This is the cross wall between a battery bay and an end cap of a 560 mm wide floor vehicle. Heights are from the ground, widths from the centre line, depths inward from the wall's outer face.

- Floor plate: top at 35, 10 thick, with slots at ±200 for 30 mm tabs. Each slot is 10 wide, from 3.9 outside the wall's outer face to 6.1 inside it.
- Two 6 mm webs centred at ±119: full height inward, only 105 high outward.
- Deck, ±122 wide: underside at 244, top at 250; M6 screws 30 deep at ±80.
- A caster shelf meets the outer face at 105 to 115. Each of its two casters brings up to 1.9 kN. Its pivot is 89 mm out and its wheels trail by 25, so the load can act 114 mm out.
- Four 6 mm cap ribs at ±50 and ±180, each with a 20 mm tab centred at 190.
- Battery guide plates: M6 at ±147 and ±215, height 185, and at ±181, height 70.
- Cover screws, M6, passing through at ±264, heights 60 and 193.
- Three cable grommets for 36 mm holes, at 0 and ±88, height 182.

Indoors; 300 a year.

One flat blank can hold every interface, so I laser-cut it from 6 mm S235, bend one flange and tap the M6 holes. Tabs through the floor and slots over the webs' low outer ends set its position before welding, once it is pushed inward against the webs' tall ends, which saves a fixture.

The deck needs threads under it, so the top folds inward as a 45 mm flange with its face at 244. Inside the bay the webs stand full height, 232 apart; the flange is 216 wide and passes between them. A 6 mm slot at each end of the flange frees the bend from the side walls. Beside the deck these walls rise to 250, level with its top.

The caster shelf is welded across the outer face, with the webs beneath it. The wall stands 215 mm tall above the floor plate, so it is stiff against the shelf's vertical load. Its height is no help against the casters' lever: 1.9 kN x 114 mm = 217 N m each, which would bend the wall across its 6 mm. The webs beneath the shelf take that. Even one of them alone, 70 mm tall and 6 thick, would see only 88 N/mm² from both casters, against a yield of 235. The rib slots have 0.2 mm play, and lie clear of the cable holes.

The model, in build123d:

```python
"""End bulkhead."""

from build123d import *

WIDTH = 560
HEIGHT = 250
GROUND = 25  # floor gap
SPINE = 122  # half the width of the deck's spine
PLATE, PLATE_R = 6, 8  # frame plate and its bend radius
HEAVY = 10  # floor plate and caster shelf
SLOT_PLAY = 0.2
COVER_PLAY = 1
FLOOR_Z = GROUND + HEAVY
UNDER = HEIGHT - PLATE
WEB_Y = SPINE - PLATE / 2
CLEAR = {3: 3.4, 4: 4.5, 5: 5.5, 6: 6.6, 8: 9}
TAB = 30
BULKHEAD_TABS = (-200, 200)
FLANGE, FLANGE_HOLE = 45, 30  # top flange of the bulkheads, and its screws from the outer face
END_FLANGE = 108
END_SCREWS = (-80, 80)
DOORWAY_Z = 157  # top of a doorway; not used, as this wall has none
LANE_Y, LANE_Z, GROMMET_HOLE = 88, 182, 36  # three cable lanes: mainly power left, battery middle, signals right
LANES = (-LANE_Y, 0, LANE_Y)
COVER_Y = 264
COVER_Z = (60, 193)
RIBS_Y = (-180, -50, 50, 180)
RIB_TAB = 20
RIB_TAB_Z = 190
CASTER_H = 105
MODULE_Y = 201
KEY_Y = 20
GATE_SCREWS = ((-34, 150), (34, 150), (0, 35))
LOW = (Align.CENTER, Align.CENTER, Align.MIN)
HIGH = (Align.CENTER, Align.CENTER, Align.MAX)
CUT = Mode.SUBTRACT
SIDES = (-1, 1)  # left, right
GATE_TAPS = [(side * (MODULE_Y - KEY_Y) + y, FLOOR_Z + z) for side in SIDES for y, z in GATE_SCREWS]


def folded(points, thickness, radius):
    """Section of a bent sheet. The points run along one face, as if its corners were sharp; the metal lies on their left."""
    near = [Vector(*p) for p in points]
    ways = [(b - a).normalized() for a, b in zip(near, near[1:])]
    left = [Vector(-w.Y, w.X) for w in ways]
    mitres = [(a + b) / (1 + a.dot(b)) for a, b in zip(left, left[1:])]
    far = [p + m * thickness for p, m in zip(near, [left[0], *mitres, left[-1]])]
    radii = radius if isinstance(radius, tuple) else [radius] * len(mitres)
    with BuildSketch() as section:
        Polygon(*near, *far[::-1], align=None)
        for p, q, a, b, r in zip(near[1:], far[1:], ways, ways[1:], radii):
            outer, inner = (p, q) if a.cross(b).Z > 0 else (q, p)
            fillet(section.vertices().sort_by_distance(inner)[0], r)
            fillet(section.vertices().sort_by_distance(outer)[0], r + thickness)
    return section.sketch


def discs(points, diameter):
    with BuildSketch() as holes:
        with Locations(*points):
            Circle(diameter / 2)
    return holes.sketch


top = HEIGHT
lap = CASTER_H
flange_half = END_FLANGE
screws = END_SCREWS
doorway = False
ribs = RIBS_Y

root = UNDER - PLATE - PLATE_R
with BuildPart() as plate:
    with BuildSketch(Plane.YZ):
        with Locations((0, FLOOR_Z)):
            Rectangle(WIDTH, top - FLOOR_Z, align=LOW[1:])
        with Locations(*[(y, GROUND) for y in BULKHEAD_TABS]):
            Rectangle(TAB, HEAVY, align=LOW[1:])
        with Locations((-WEB_Y, lap), (WEB_Y, lap)):
            Rectangle(PLATE + SLOT_PLAY, HEIGHT, align=HIGH[1:], mode=CUT)
        with Locations((0, root)):
            Rectangle(2 * flange_half, HEIGHT, align=LOW[1:], mode=CUT)
        with Locations(*[(s * (flange_half + PLATE / 2), root + 14) for s in SIDES]):
            SlotOverall(44, PLATE, rotation=90, mode=CUT)
        with Locations((0, UNDER)):
            Rectangle(2 * (SPINE + COVER_PLAY), HEIGHT, align=LOW[1:], mode=CUT)
        if doorway:
            Rectangle(2 * WEB_Y, lap, align=LOW[1:], mode=CUT)
            RectangleRounded(2 * WEB_Y - PLATE - SLOT_PLAY, 2 * DOORWAY_Z, 8, mode=CUT)
        for y in ribs:
            with Locations((y, RIB_TAB_Z)):
                Rectangle(PLATE + SLOT_PLAY, RIB_TAB + SLOT_PLAY, mode=CUT)
        add(discs(GATE_TAPS, 6), mode=CUT)
        add(discs([(y, LANE_Z) for y in LANES], GROMMET_HOLE), mode=CUT)
        add(discs([(s * COVER_Y, z) for s in SIDES for z in COVER_Z], CLEAR[6]), mode=CUT)
    extrude(amount=PLATE)
    with BuildSketch(Plane.XZ):
        add(folded([(FLANGE, UNDER), (0, UNDER), (0, root - 2)], PLATE, PLATE_R))
    extrude(amount=flange_half, both=True)
    with BuildSketch(Plane.XY.offset(UNDER)):
        add(discs([(FLANGE_HOLE, y) for y in screws], 6))
    extrude(amount=-PLATE, mode=CUT)

result = plate.part
```
